Condensate from a cold chamber drips into this part. It sits in a slot in the left side of a bench instrument's base and is pulled out by hand to be emptied. Heights are from the slot's floor, lengths from its end stop.
- Slot: 80.6 mm wide at the floor; sides and stop lean outwards 1° going up. At the mouth it is open to 29 mm height.
- Drip pipe: 8 mm outside, on the slot's centreline, 16 mm from the stop. It ends at 23 mm height and mustn't be touched.
- The base's outer face lies 92.8 mm from the stop at the floor and leans out 15° going up. Nothing may stand proud of it.
- Hold at least 100 ml.
- Slide out with less than 1 N, with a hold for a fingertip.
- Water and 70% ethanol.
- 3,000 a year.

The slot and the pipe leave a shallow open box. I make it 92 mm long and 80 mm wide at the floor, which leaves 0.3 mm at each side, and 20 mm high, 3 mm below the pipe. Inside the 1.6 mm walls that holds about 130 ml.

The front wall leans 15° like the base and stays about 1 mm behind its face. Above its rim 9 mm stay open, so a fingertip can hook over it; no handle is needed. The other walls lean 1°, which matches the slot and lets the part leave its mould.

Injection-moulded polypropylene suits this: water and ethanol don't harm it, and it slides easily. Full, the tray weighs about 150 g, so with friction of 0.3 it takes about 0.45 N to draw. The outer corners are rounded to 4 mm.

The part in FreeCAD (millimetres):

```python
"""Tray, in the instrument's axes: the slot's floor is at z = 9, its end stop at x = -46 and its centreline at y = 35. The tray draws out toward -x."""

import math
import FreeCAD as App
import Part
from FreeCAD import Vector


def tan(angle):
    return math.tan(math.radians(angle))


WALL = 3
DRAFT = 1
SOLE = 6
PLINTH_SLOPE = 15
TRAY_X, TRAY_W, TRAY_H, TRAY_WALL = (-138, -46), 80, 20, 1.6  # the condensate tray draws out to the left
DRAIN_AT = (-62, 35)


def rounded_rectangle(x0, x1, y0, y1, z, radius):
    """A level wire with rounded corners."""
    corners = (
        (x1 - radius, y1 - radius, 0),
        (x0 + radius, y1 - radius, 90),
        (x0 + radius, y0 + radius, 180),
        (x1 - radius, y0 + radius, 270),
    )
    arcs = []
    for x, y, start in corners:
        angles = [math.radians(start + turn) for turn in (0, 45, 90)]
        arcs.append([Vector(x + radius * math.cos(a), y + radius * math.sin(a), z) for a in angles])
    edges = []
    for i, points in enumerate(arcs):
        edges.append(Part.Arc(*points).toShape())
        edges.append(Part.LineSegment(points[2], arcs[(i + 1) % 4][0]).toShape())
    return Part.Wire(edges)


def tray_form(inset=0):
    """Its front leans as the base's outer face does."""
    (front, rear), foot = TRAY_X, SOLE + WALL
    sections = []
    for z in (inset, TRAY_H):
        lean, draft = z * tan(PLINTH_SLOPE), z * tan(DRAFT)
        half_width = TRAY_W / 2 + draft - inset
        sections.append(rounded_rectangle(
            front - lean + inset, rear + draft - inset,
            DRAIN_AT[1] - half_width, DRAIN_AT[1] + half_width,
            foot + z, 4 - inset))
    return Part.makeLoft(sections, True)


result = tray_form().cut(tray_form(TRAY_WALL))
Part.show(result)
```
